We need the shaft for an undriven wheel on a duct robot, 120 a year. It turns in two 698 bearings (8 x 19 x 6) and sticks out into dust and splashes.

Measure from the inner bearing's inboard face, outward positive. The bearings occupy 0 to 6 and 12.5 to 18.5; their inner rings must be fixed on the shaft at that spacing, since the housing only shuts in the outer rings. Inboard there is a free space 16.5 mm across and 7 mm long. A belt pulley with an 8 mm bore slides on by hand from 18.5 to 34, and its M4 set screw bears at 23. The wheel is clamped against the pulley's end at 34 by an M4 screw along the axis, reaching in to 26; the shaft must stay short of 34 so that the clamp works. The wheel's 150 N acts at 46.5. Belt torque goes from pulley to wheel, not through the shaft.

The worst bending is at the outer bearing's middle: 150 N × 31 mm = 4,650 N mm, or 92 MPa on 8 mm. The set-screw flat comes out about the same, with a smaller section but a shorter lever. Stainless 303 carries that, turns cleanly and needs no plating in the wet.

A solid collar 6.5 mm long fills the gap between the bearings. One bearing is pressed on from each end against it, so the spacing is turned into the part and no loose spacer is needed. The collar is 10.8 mm across, to bear on the inner rings alone.

The journals are 8.004 mm for a press fit. Outboard of them the shaft drops to 7.96 mm, so the pulley slides on by hand. A flat 6 mm long, centred at 23, takes the set screw and keeps any burr below the bore.

The tip stops at 33.5, half a millimetre inside the pulley's end, and has an M4 thread 9.5 mm deep. The inboard end stands out only 1 mm.

The part in build123d (millimetres):

```python
"""Idler axle. A bearing is pressed against each side of its collar."""

from build123d import *

LEAD_IN = 0.3
CORE = {3: 2.5, 4: 3.3}
RUN_OUT = 2  # of a blind hole, past its thread
AXLE_D = 8
BEARING_W = 6
INNER_BEARING_X, OUTER_BEARING_X = 42, 54.5  # 150 N on a wheel is 520 N on the outer one
SEAT_X = OUTER_BEARING_X + BEARING_W  # the journal ends, and the pulley's seat begins
JOURNAL_D = AXLE_D + 0.004  # k5 in the inner rings; the outer rings sit in H7 between lip and cover
INNER_SHOULDER = 10.8
SLIP = 0.04  # taken off a spigot or shaft that slides in by hand
IDLER_END_X = 41
AXLE_TIP_X = 75.5
SET_SCREW_X, FLAT_R, FLAT_L, AXLE_THREAD = 65, 3.2, 6, 9.5


def half_section(*points):
    """The (radius, z) outline of a turned piece."""
    with BuildSketch(Plane.XZ) as section:
        Polygon(*points, align=None)
    return section.sketch


def blind_thread(d, depth):
    """A tapped hole with its run-out, at each of the current places."""
    Hole(d / 2, depth)
    Hole(CORE[d] / 2, depth + RUN_OUT)


def axle(*inner_end):
    """z is the distance from the robot's middle. inner_end: the (radius, z) outline as far as the outer journal."""
    seat, c = (AXLE_D - SLIP) / 2, LEAD_IN
    with BuildPart() as shaft:
        revolve(half_section(*inner_end, (JOURNAL_D / 2, SEAT_X), (seat, SEAT_X), (seat, AXLE_TIP_X - c), (seat - c, AXLE_TIP_X), (0, AXLE_TIP_X)), Axis.Z)
        with Locations((0, -FLAT_R, SET_SCREW_X)):
            Box(AXLE_D, AXLE_D, FLAT_L, align=(Align.CENTER, Align.MAX, Align.CENTER), mode=Mode.SUBTRACT)
        with Locations((0, 0, AXLE_TIP_X)):
            blind_thread(4, AXLE_THREAD)
    return shaft.part


collar, journal, seat, c, shoulder = INNER_SHOULDER / 2, JOURNAL_D / 2, (AXLE_D - SLIP) / 2, LEAD_IN, INNER_BEARING_X + BEARING_W

result = axle((0, IDLER_END_X), (seat - c, IDLER_END_X), (seat, IDLER_END_X + c), (seat, INNER_BEARING_X), (journal, INNER_BEARING_X), (journal, shoulder),
            (collar, shoulder), (collar, OUTER_BEARING_X), (journal, OUTER_BEARING_X))
```
